A small drone picks up loads with a round electromagnet, 18 mm across and 11 mm high, with an M3 thread in its top. Your part hangs it under the battery tray. Datum: craft centre, y to the nose, z = 0 at the tray's underside. The magnet's axis is at y = -43 and its lower face at z = -39, 4 mm above the floor. Its two leads rise from its top at y = -50; leave them free. The tray is 2 mm thick, ends at y = -33 and has M3 clearance holes at (±5, -25). A battery strap passes through it in a slot whose rear edge is at y = -20.5; keep clear of it. The battery hangs under the tray, its rear side at y = -17.5. The load weighs 200 g, but someone pulling it off by hand can reach the magnet's full 20 N. Indoor use. Make 300 a year.

The worst load is the 20 N hand pull, acting 18 mm behind the tray screws: 360 N mm. A strip of 2 mm 5052 aluminium, 20 mm wide, keeps 13.4 mm between and beside its two screw holes, so the stress is 360 / (13.4 × 2² / 6) = 40 MPa, well below yield. Laser-cutting and two bends make it without a tool, and it is anodised.

The section is a Z. The upper flange lies under the tray and ends at y = -20.5, at the edge of the strap's slot. The web drops at y = -35 to -33, behind the battery. The lower flange turns to the tail with its underside at z = -28, which puts the 11 mm magnet's face at -39. Its screw stands behind the tray's end, where a driver reaches it from above, and its head clears the bend. Inside bend radii are 2 mm and the free corners 3 mm.

The model, in build123d:

```python
"""Magnet bracket. A Z of sheet; z = 0 is the face under the tray."""

import math
from build123d import *

M3_HOLE = 3.3
SHEET = 2  # bracket, tray and the frame's plates alike
ARM_Z = 78
FRAME_GAP = 9
UPPER_Z = ARM_Z - SHEET
GAP_Z = UPPER_Z - FRAME_GAP
LOWER_Z = GAP_Z - SHEET
BEND_R = 2
TRAY_POST = 20
TRAY_Z = LOWER_Z - TRAY_POST - SHEET
MAGNET_L = 11
MAGNET_Y = -43
MAGNET_Z = 4
BRACKET_W, BRACKET_Y, BRACKET_WEB_Y, BRACKET_HOLE = 20, (-48, -20.5), -35, (5, -25)


def pair(x, y):
    return [(-x, y), (x, y)]


def near(shapes, points, reach=0.5):
    return [s for s in shapes if any(math.hypot(s.X - x, s.Y - y) < reach for x, y in points)]


drop = TRAY_Z - MAGNET_Z - MAGNET_L
back, front = BRACKET_WEB_Y, BRACKET_WEB_Y + SHEET
with BuildPart() as bracket:
    with BuildSketch(Plane.YZ) as section:
        Polygon((BRACKET_Y[0], -drop), (front, -drop), (front, -SHEET), (BRACKET_Y[1], -SHEET), (BRACKET_Y[1], 0), (back, 0),
                (back, SHEET - drop), (BRACKET_Y[0], SHEET - drop), align=None)
        fillet(near(section.vertices(), [(front, -drop), (back, 0)]), BEND_R + SHEET)
        fillet(near(section.vertices(), [(front, -SHEET), (back, SHEET - drop)]), BEND_R)
    extrude(amount=BRACKET_W / 2, both=True)
    corners = bracket.edges().filter_by(Axis.Z).group_by(Axis.Y)
    fillet(corners[0] + corners[-1], 3)
    with Locations(*pair(*BRACKET_HOLE), (0, MAGNET_Y)):
        Hole(M3_HOLE / 2)

result = bracket.part
```
